We need the stationary jaw of some locking pliers that also cut wire. Take the main pivot as datum, with the jaws meeting on x = 0, the tips towards -y and this jaw on the -x side.

It sits rigidly in a pressed steel handle with cheeks 7.2 mm apart. The handle's floor runs through (-17.9, -21.5), (-15.8, -9.6) and (-12.8, 2.0), with R3.1 inside corners. A bump in each cheek, R2.6, stands 1 mm inwards at (-4, -18).

The opposite jaw ends at y = -48 and has a wire anvil 1 mm wide from y = -25.6 to -18, 0.025 mm behind x = 0 as far as y = -20 and falling away from there. Its boss turns about the pivot, with an edge whose corners lie at (-6.2, 6.2), (-6.2, -3) and (1, -13) and are rounded R6, R6 and R3; stay clear of it.

Work ranges from sheet to 25 mm round. The load is 4 kN at y = -34.8. Oily, damp conditions; 200,000 a year.

Teeth that bite steel and a body that takes 4 kN call for a forged alloy steel. I use 42CrMo4, drop forged with 6° of draft from the middle plane. The body is about 47 HRC, with teeth and cutter induction hardened to about 56.

The tang is 7.2 mm thick, so it fills the space between the cheeks, and its back is rounded to lie 0.03 mm off the floor. That thin gap draws in the braze. A seat in each flank takes the cheek's bump.

The gripping face widens to 11 mm. Coarse teeth at 2.2 mm pitch follow a hollow up to 2.6 mm deep for round work. Three fine teeth and a short flat at the tip hold sheet.

The cutting edge runs from y = -25.6 to -20, bevelled 40° each side to a 0.2 mm land. It stands 0.025 mm back from x = 0, so the tips touch first. One straight broach cuts teeth and edge line together.

The model, in FreeCAD:

```python
"""Fixed jaw."""

from math import copysign, radians, sin, tan
import FreeCAD as App
import Part
from FreeCAD import Vector

FRAME_SHEET = 2
WEB = 7
SIDE_PLAY = 0.1
TANG = WEB + 2 * SIDE_PLAY  # the fixed jaw fills the trough, so that the copper is drawn into the joint
CHEEK = TANG / 2 + FRAME_SHEET
A = (2, 0)
JAW_TILT = 9
JAW_LENGTH, JAW_DRAFT, JAW_EDGE = 48, 6, 1.2
JAW_FACE = [(-1.2, -26, 3), (1.5, -32, 5), (-1.2, -39, 6), (-1.2, -JAW_LENGTH, 1.6)]  # before broaching
FIXED_BACK = [(4.3, -JAW_LENGTH, 2), (16.2, -37, 27), (17, -22, 14)]
FIXED_TANG = [(10.7, 6, 1.7), (6.9, 6, 1.7), (7.3, -4, 6), (-1.2, -16.5, 2)]  # runs on under the moving jaw's lobe
TANG_BACK = [(12, -20.4), (20, -19.2), (16, 4.4), (8.5, 4.4)]  # here the tang is rounded to lie on the trough's floor
PAD_WIDTH, PAD_SLOPE = 11, 25
PAD = [(-6, -27.6), (7, -27.6, 2.5), (8.1, -34, 12), (5.3, -42, 12), (4.9, -52), (-6, -52)]
TOOTH_START, TOOTH_PITCH, TOOTH_DEPTH = -28.2, 2.2, 1.3
CRESTS = [1.9, 2.3, 2.6, 2.5, 1.6, 0.8, 0.5, 0.3]
FINE_TEETH, FINE_PITCH, FINE_DEPTH = 3, 1.2, 0.6
CUTTER_GAP = 0.05  # the flat tips meet and stop the jaw; the cutter shuts as a firm grip springs the jaws
CUTTER_FRONT = -25.6
FIXED_CUTTER_REAR = -20
THROAT = -13.3
CUTTER_REACH, CUTTER_WEB, THROAT_RELIEF = 4.5, 3, 0.3
BEVEL = 40
EDGE_LAND = 0.2
DIMPLE_ON_JAW, DIMPLE_R, DIMPLE_DEPTH = (-4, -18), 2.6, 1
OPEN_DEPTH = 40  # deeper than the cheeks reach, so that the trough is open
BACK_R = 5.1  # outside corners of the handle's trough
TROUGH = [(-24, -14.3, CHEEK, BACK_R), (-12, -14.1, CHEEK, BACK_R), (0, -13, CHEEK, BACK_R), (12, -11.7, CHEEK, BACK_R)]

ORIGIN = Vector(0, 0, 0)
X_AXIS = Vector(1, 0, 0)
Z_AXIS = Vector(0, 0, 1)


def outline(corners, side=1):
    """A closed wire from its corners (x, y, radius); side = -1 mirrors it."""
    points = [Vector(side * c[0], c[1], 0) for c in corners]
    bends = []
    for i, p in enumerate(points):
        radius = sum(corners[i][2:])
        if not radius:
            bends.append([p])
            continue
        u = (points[i - 1] - p).normalize()
        v = (points[(i + 1) % len(points)] - p).normalize()
        half = u.getAngle(v) / 2
        start = p + u * (radius / tan(half))
        middle = p + (u + v).normalize() * (radius / sin(half) - radius)
        end = p + v * (radius / tan(half))
        bends.append([start, middle, end])
    edges = []
    for i, bend in enumerate(bends):
        if len(bend) == 3:
            edges.append(Part.Arc(*bend).toShape())
        edges.append(Part.LineSegment(bend[-1], bends[(i + 1) % len(bends)][0]).toShape())
    return Part.Wire(edges)


def upright(wire, y):
    """A wire turned from the XY plane into the XZ plane, at y."""
    return wire.rotated(ORIGIN, X_AXIS, 90).translated(Vector(0, y, 0))


def inset(corners, distance):
    """The corners of an outline whose sides are moved inwards by distance."""
    points = [Vector(c[0], c[1], 0) for c in corners]
    area = sum(points[i - 1].cross(p).z for i, p in enumerate(points))
    up = Vector(0, 0, copysign(1, area))
    moved = []
    for i, p in enumerate(points):
        n1 = up.cross((p - points[i - 1]).normalize())
        n2 = up.cross((points[(i + 1) % len(points)] - p).normalize())
        q = p + (n1 + n2) * (distance / (1 + n1.dot(n2)))
        convex = n1.cross(n2).dot(up) > 0
        moved.append((q.x, q.y, *[r - distance if convex else r + distance for r in corners[i][2:]]))
    return moved


def drafted(corners, z, height, angle):
    """An outline on the fixed jaw's side, raised by z and drawn out by height; its walls lean by angle."""
    near = outline(corners, -1).translated(Vector(0, 0, z))
    far = outline(inset(corners, height * tan(radians(angle))), -1).translated(Vector(0, 0, z + height))
    return Part.makeLoft([near, far], True, True)


def half_jaw(back, thickness, cutter_rear):
    """The upper half of a forged jaw: web, cutter recess and raised pad."""
    rim, pad_top = JAW_FACE + back, PAD_WIDTH / 2
    floor = [(-4, TOOTH_START - 2), (CUTTER_REACH, TOOTH_START - 2), (CUTTER_REACH, cutter_rear, 1), (-4, cutter_rear)]
    recess = drafted(floor, CUTTER_WEB / 2, WEB / 2, -PAD_SLOPE)
    bottom = min(recess.Faces, key=lambda f: f.CenterOfMass.z)
    recess = recess.makeFillet(0.8, bottom.Edges)
    pad = drafted(PAD, pad_top, -pad_top, PAD_SLOPE).common(drafted(rim, 0, pad_top + 1, JAW_DRAFT))
    web = drafted(rim, 0, thickness / 2, JAW_DRAFT)
    top = max(web.Faces, key=lambda f: f.CenterOfMass.z)
    return web.makeFillet(JAW_EDGE, top.Edges).cut(recess).fuse(pad)


def fixed_forging():
    sections = [trough_section(*row, wall=FRAME_SHEET + 0.03) for row in TROUGH]
    trough = Part.makeLoft(sections, True, False, False, 8)
    trough = trough.translated(Vector(-A[0], -A[1], 0)).rotated(ORIGIN, Z_AXIS, -JAW_TILT)
    # seat for the handle's dimple
    dimple = Part.makeSphere(DIMPLE_R + 0.02, Vector(*DIMPLE_ON_JAW, TANG / 2 + DIMPLE_R - DIMPLE_DEPTH))
    half = (
        half_jaw(FIXED_BACK + FIXED_TANG, TANG, FIXED_CUTTER_REAR)
        .fuse(drafted(TANG_BACK, 0, TANG / 2 - 0.3, JAW_DRAFT).common(trough))
        .cut(dimple)
    )
    return half.fuse(half.mirror(ORIGIN, Z_AXIS))


def teeth():
    """What the broach takes away: the cutter's face, coarse teeth on a hollow curve, fine teeth at the tip."""
    points = [(-4, THROAT), (THROAT_RELIEF, THROAT), (CUTTER_GAP / 2, FIXED_CUTTER_REAR), (CUTTER_GAP / 2, CUTTER_FRONT),
              (CRESTS[0], TOOTH_START + TOOTH_PITCH / 2)]
    y = TOOTH_START
    for crest, following in zip(CRESTS, CRESTS[1:]):
        points += [(crest, y), ((crest + following) / 2 + TOOTH_DEPTH, y - TOOTH_PITCH / 2)]
        y -= TOOTH_PITCH
    points.append((CRESTS[-1], y))
    for _ in range(FINE_TEETH):
        points += [(FINE_DEPTH, y - FINE_PITCH / 2), (0, y - FINE_PITCH)]
        y -= FINE_PITCH
    return points + [(0, -JAW_LENGTH - 2), (-4, -JAW_LENGTH - 2)]


def cutter_bevels(side, rear, land):
    """The two wedges that are ground off a cutting edge."""
    x, z, rise = CUTTER_GAP / 2, land / 2, CUTTER_WEB / 2
    wedge = [(x, z), (x + rise / tan(radians(BEVEL)), z + rise), (x, z + rise)]
    upper = Part.Face(upright(outline(wedge, side), rear)).extrude(Vector(0, CUTTER_FRONT - rear, 0))
    return [upper, upper.mirror(ORIGIN, Z_AXIS)]


def trough_section(y, back, half, corner, depth=OPEN_DEPTH, wall=0):
    """A section of the fixed handle, less wall."""
    x0, x1, z = back + wall, back + depth - wall, half - wall
    corners = [(x0, z, corner - wall), (x0, -z, corner - wall), (x1, -z, z - 0.1), (x1, z, z - 0.1)]
    return upright(outline(corners), y)


broach = Part.Face(outline(teeth(), -1).translated(Vector(0, 0, -PAD_WIDTH))).extrude(Vector(0, 0, 2 * PAD_WIDTH))
result = fixed_forging().cut(broach)
for bevel in cutter_bevels(-1, FIXED_CUTTER_REAR, EDGE_LAND):
    result = result.cut(bevel)
result = result.removeSplitter()
Part.show(result)
```
